Please design the plate that stays on the robot arm and takes a quick-change hand. Datum: the arm's axis, with the arm's face at z = 2 mm.

Arm side: ISO 9409-1-50-4-M6, so a 31.5 mm register, four M6 screws on a 50 mm circle at 45 degrees to x, and a 6 mm dowel on that circle at 90 degrees. The screws are DIN 7984, with heads 10 mm across and 4 mm high.

Hand side: the hand's neck has a flat lip of 68 mm diameter, a centring spigot of 25.95 mm that reaches 3 mm into the plate, and a 3 mm dowel at radius 17.5 mm, 15 degrees. A ring with an M70 x 0.75 internal thread, 4 mm long, pulls the lip down.

The joint sees about 9 N m of bending. Hands are changed weekly, in a dry lab. We need 20 a year.

Two faces must be concentric, so this is a turned part: thread and hand-side bore in one chucking, then the arm's spigot, then the holes. 7075-T6 suits a fine thread that is used every week. The thread stays free of anodising and is greased.

The plate is 6.5 mm thick. The screw heads must lie below the lip, so their seats are 4.2 mm deep and leave 2.3 mm of metal under each head. The thread takes the upper 4 mm; below it the rim drops to 68.5 mm, under the thread's root, so that the tool can run out.

A 26 mm bore gives the neck's spigot 0.05 mm of play. The key dowel's hole also has 0.05 mm and is the only one on its circle, so the hand seats one way. Spread round the thread, 9 N m adds only 9000 / (π × 35²) = 2.3 N per millimetre of rim, so bending doesn't set the size.

The part in CadQuery (millimetres):

```python
"""Arm flange. Here z = 0 is the end of the spigot that enters the arm; the arm's face lies at z = 2."""

import math
import cadquery as cq

CLEAR = {2: 2.2, 2.5: 2.7, 3: 3.2, 4: 4.3, 6: 6.6}
LEAD_IN = 0.3
WRIST_DOWEL_D = 3
RUN = 0.05
ARM_CIRCLE, ARM_SPIGOT, ARM_DOWEL = 50, 31.5, 6  # ISO 9409-1-50-4-M6
FLANGE_D, FLANGE_Z, FLANGE_TOP, FLANGE_BORE = 68.5, 2, 8.5, 26
RING_Z = 4.5
RING_THREAD = 70
KEY_DOWEL_R = 17.5


def polar(radius, degrees):
    return radius * math.cos(math.radians(degrees)), radius * math.sin(math.radians(degrees))


ARM_SCREWS = [polar(ARM_CIRCLE / 2, 45 + 90 * k) for k in range(4)]
FLANGE_DOWEL = polar(KEY_DOWEL_R, 15)

flange = (
    cq.Workplane("XZ")
    .polyline([
        (FLANGE_BORE / 2, 0), (ARM_SPIGOT / 2 - LEAD_IN, 0), (ARM_SPIGOT / 2, LEAD_IN), (ARM_SPIGOT / 2, FLANGE_Z), (FLANGE_D / 2, FLANGE_Z),
        (FLANGE_D / 2, RING_Z), (RING_THREAD / 2, RING_Z), (RING_THREAD / 2, FLANGE_TOP - 0.5), (RING_THREAD / 2 - 0.5, FLANGE_TOP),
        (FLANGE_BORE / 2 + 0.5, FLANGE_TOP), (FLANGE_BORE / 2, FLANGE_TOP - 0.5),
    ])
    .close()
    .revolve(360, (0, 0, 0), (0, 1, 0))
)

result = (
    flange
    .faces(">Z").workplane(origin=(0, 0, FLANGE_TOP))
    .pushPoints(ARM_SCREWS).cboreHole(CLEAR[6], 11, 4.2)  # for the arm's DIN 7984 M6 screws
    .faces(">Z").workplane(origin=(0, 0, FLANGE_TOP))
    .pushPoints([(0, ARM_CIRCLE / 2)]).cskHole(ARM_DOWEL, ARM_DOWEL + 2 * LEAD_IN, 90)
    .faces(">Z").workplane(origin=(0, 0, FLANGE_TOP))
    .pushPoints([FLANGE_DOWEL]).cskHole(WRIST_DOWEL_D + RUN, WRIST_DOWEL_D + 2 * LEAD_IN, 90)
)
```
